Between a drone's battery and the hard plate that carries it, something has to stop the pack sliding and cushion its wrapping.

- The plate is 39 x 100 mm. It has nine cross slots of 28 x 4.2 mm with round ends, at 10.5 mm pitch about its centre, and these must stay open.
- The pack is 34 mm wide, 105 mm long and weighs 180 g. It presses with up to 8 N in flight, and a strap round both pulls it down further.
- The strap runs tight round the plate's long edges, so nothing may stick out there.
- Packs are changed many times a day, so the part must stay on the plate.
- 2,000 a year, at very low cost.

Soft, flat and cheap points to self-adhesive foam, cut in one stroke on a steel-rule die with all its slots. The adhesive keeps it in place when packs are changed.

At 35 x 98 mm it is just wider than the pack. It stays 2 mm inside the plate's long edges, clear of the strap, and 1 mm inside the ends. The nine slots repeat the plate's. They leave bars of 6.3 mm between them and 3.5 mm along each side, enough to hold together when the backing is peeled off.

About 2,400 mm² of foam remains, most of it under the pack, so 8 N presses with less than 4 kPa. The strap presses harder: taking 20 N of pull in it, its two sides add 40 N, and 48 N in all makes less than 25 kPa. So the foam must be a firm closed-cell grade that takes at least 35 kPa to squeeze by a quarter. A thickness of 2 mm is then enough, as over 1.5 mm stays between pack and plate.

The model, in CadQuery:

```python
"""Battery pad."""

import cadquery as cq

PAD_T = 2
SLOTS, SLOT_PITCH, SLOT_L, SLOT_W = 9, 10.5, 28, 4.2
PAD_W, PAD_L, PAD_R = 35, 98, 2.5


def deck_slots():
    return (
        cq.Workplane("XY")
        .rarray(1, SLOT_PITCH, 1, SLOTS)
        .slot2D(SLOT_L, SLOT_W)
        .extrude(PAD_T)
    )


pad = (
    cq.Workplane("XY")
    .rect(PAD_W, PAD_L)
    .extrude(PAD_T)
    .edges("|Z")
    .fillet(PAD_R)
    .cut(deck_slots())
)

result = pad
```
